Both sides of a robot's forearm need closing, with one shape if possible; that makes 400 a year. Measure x from the wrist's tilt axis towards the tool, and heights from the forearm's flat side face.

The face has a nose of R38 round x = 8, is 47 mm high each way at x = −75, and ends at x = −157. The elbow turns 3 mm behind that end. M3 threads sit at (38.5, 0), (−17, ±34.5) and (−147.5, 0). Seen with the nose on the right, each face also has a dimple for a gate mark at (−75, 45.2), 2.5 mm across and 0.6 mm deep. A small belt drive runs from x = 0 to −105, within 17 mm of the centre line and up to 23.5 mm high. Its motor's plate slides on the face between x = −82 and −128 and reaches 37 mm each way; with its screws it is 11 mm high. Round the tilt axis a flange reaches 32 mm out and 10 mm up, its screw heads 31.5 mm out and 13 mm up, and an inner ring of them 25 mm out and 18 mm up. On the other side, moving leads stay below 19 mm. Only hands load it, and it comes off for belt changes.

The belt drive sets the height. With a 2.5 mm wall and 2 mm of air over the pulley, the cover stands 28 mm high. It keeps that height up to the nose, because the drive's second pulley sits on the tilt axis.

The face and its threads are symmetrical about the centre line, so one ABS moulding serves both sides and 400 a year share the mould. The sides are flat facets: nearly upright for the first 14 mm, which clears the screw heads round the axis, then sloping in to the top. Both slopes give draft. The rear edge stops at x = −157 and stays out of the elbow's gap.

The screws seat 3 mm above the face, so short M3 screws do. Three lie in 7 mm wells. The rear one lies in a notch open towards the elbow. The mould's gate is on the rim at (−75, 45.2), where the forearm's dimple takes its mark and hides it.

The model, in build123d:

```python
"""Forearm cover."""

import math
from build123d import *

FOREARM_LENGTH = 320  # from the elbow's pivot to the tilt axis, along the forearm
DRAFT = math.tan(math.radians(1.1))
COVER_WALL = 2.5  # moulded covers
CLEAR = {3: 3.4, 4: 4.5, 5: 5.5, 6: 6.6, 10: 11}  # ISO 273


def top(z, x=0, y=0):
    return Pos(x, y, z)


def under(z, x=0, y=0):
    return Pos(x, y, z) * Rot(180, 0, 0)


def spots(at, points):
    return [at * Pos(x, y) for x, y in points]


def pairs(*points):
    return [(x, side * y) for x, y in points for side in (1, -1)]


def around(circles, z=0, inset=0):
    """The outline that runs anticlockwise round circles (x, y, r) on their tangents. A negative r is a hollow."""
    circles = [(x, y, r - inset) for x, y, r in circles]
    normals = [math.atan2(b[1] - a[1], b[0] - a[0]) - math.acos((a[2] - b[2]) / math.dist(a[:2], b[:2])) for a, b in zip(circles, circles[1:] + circles[:1])]
    point = lambda c, t: Vector(c[0] + c[2] * math.cos(t), c[1] + c[2] * math.sin(t), z)
    edges = []
    for k, c in enumerate(circles):
        start, end = normals[k - 1], normals[k]
        sweep = (end - start) % math.tau if c[2] > 0 else -((start - end) % math.tau)
        edges.append(Edge.make_three_point_arc(point(c, start), point(c, start + sweep / 2), point(c, end)))
        edges.append(Edge.make_line(point(c, end), point(circles[(k + 1) % len(circles)], end)))
    return Wire(edges)


def cornered(corners, z=0, inset=0):
    """The outline through corners (x, y, radius), anticlockwise. inset: one size, or one for the side after each corner."""
    count = len(corners)
    insets = inset if isinstance(inset, list) else [inset] * count
    ways = [(Vector(corners[(k + 1) % count][:2]) - Vector(corners[k][:2])).normalized() for k in range(count)]
    circles = []
    for k, (x, y, r) in enumerate(corners):
        a, b = ways[k - 1], ways[k]
        turn, mean = a.cross(b).Z, (insets[k - 1] + insets[k]) / 2
        r = max(r - mean, min(r, 2)) if turn > 0 else -max(r + mean, min(r, 2))
        centre = Vector(x, y) + (b * (insets[k - 1] + r) - a * (insets[k] + r)) / turn
        circles.append((centre.X, centre.Y, r))
    return around(circles, z)


def oblong(x0, x1, y0, y1, r):
    return [(x0, y0, r), (x1, y0, r), (x1, y1, r), (x0, y1, r)]


def drafted(outline, shape, z0, z1, inset=0, edge=0, slope=DRAFT):
    """A prism that narrows from z0 to z1, or widens if the slope is negative. Its edge at z1 may be rounded."""
    solid = Solid.make_loft([outline(shape, z0, inset), outline(shape, z1, inset + slope * abs(z1 - z0))], ruled=True)
    return solid.fillet(edge, solid.faces().sort_by(Axis.Z)[-1 if z1 > z0 else 0].edges()) if edge else solid


def turned(profile, at=Location()):
    """A solid of revolution from corners (r, z)."""
    section = Face(Wire.make_polygon([(r, 0, z) for r, z in profile]))
    return Solid.revolve(section, 360, Axis.Z).moved(at)


def boss(d, height, at, sunk=1):
    """A drafted round boss, d across at its top."""
    return turned([(0, -sunk), (d / 2 + 2 * DRAFT * (height + sunk), -sunk), (d / 2, height), (0, height)], at)


def hanging_boss(d, height, place):
    """A cover's screw boss, d across where it ends on the place."""
    return boss(d, height, place * under(height), 0)


def screw_well(d, seat, place):
    """The room for a cap screw's head, with draft."""
    return boss(d, 40, place * under(seat + 40), 0)


def screw_pin(d, seat, place):
    return turned([(0, -1), (CLEAR[d] / 2 + 0.1, -1), (CLEAR[d] / 2, seat), (0, seat)], place)


def shell_of(outside, inside):
    with BuildPart() as cover:
        add(outside)
        add(inside, mode=Mode.SUBTRACT, clean=False)
    return cover.part


def cover_faces(outside, inside, screws, d, seat, boss_d, well_d):
    """What the two halves of a cover's mould form: the outside with the screws' wells, and the inside with their bosses and holes."""
    places = spots(top(0), screws)
    with BuildPart() as outer:
        add(outside)
        add([screw_well(well_d, seat, place) for place in places], mode=Mode.SUBTRACT, clean=False)
    with BuildPart() as inner:
        add(inside)
        add([hanging_boss(boss_d, 40, place) for place in places], mode=Mode.SUBTRACT, clean=False)
        add([screw_pin(d, seat, place) for place in places], clean=False)
    return outer.part, inner.part


NECK_END = 160
NECK_GAP = 3
FORE_BACK = NECK_END + NECK_GAP - FOREARM_LENGTH
FORE_HALF = 43
FORE_OUTSIDE = 71
FORE_COVER_OUTLINE = [(8, 0, 38), (-40, -11, 56.5), (-75, -10, 56.5), (FORE_BACK + 15, 29.5, 15), (FORE_BACK + 15, -29.5, 15), (-75, 10, 56.5), (-40, 11, 56.5)]
FORE_COVER_SCREWS, FORE_COVER_SEAT, FORE_COVER_WELL = [(38.5, 0), *pairs((-17, 34.5)), (-147.5, 0)], 3, 7
FORE_FACETS = [(0, 0), (1.5, 14), (13, FORE_OUTSIDE - FORE_HALF)]  # inset and height; the cover keeps its height up to the nose, over the pulley on the tilt axis


def forearm_cover_faces():
    """The rear screw lies in an open notch."""
    faceted = lambda rows: Solid.make_loft([around(FORE_COVER_OUTLINE, z, inset) for inset, z in rows], ruled=True)
    (_, _), (step, knee), (edge, high), t = *FORE_FACETS, COVER_WALL
    *wells, (x, _) = FORE_COVER_SCREWS
    notch = lambda half, z: drafted(cornered, oblong(x - 20, x + half, -half, half, half - 0.5), z, 40, slope=-2 * DRAFT)
    outside = faceted(FORE_FACETS) - notch(FORE_COVER_WELL / 2, FORE_COVER_SEAT)
    inside = faceted([(t, -1), (step + t, knee - 1), (edge + 1.2, high - t)]) - notch(FORE_COVER_WELL / 2 + 2, 0) + screw_pin(3, FORE_COVER_SEAT, top(0, x))
    return cover_faces(outside, inside, wells, 3, FORE_COVER_SEAT, FORE_COVER_WELL + 4, FORE_COVER_WELL)


result = shell_of(*forearm_cover_faces())
```
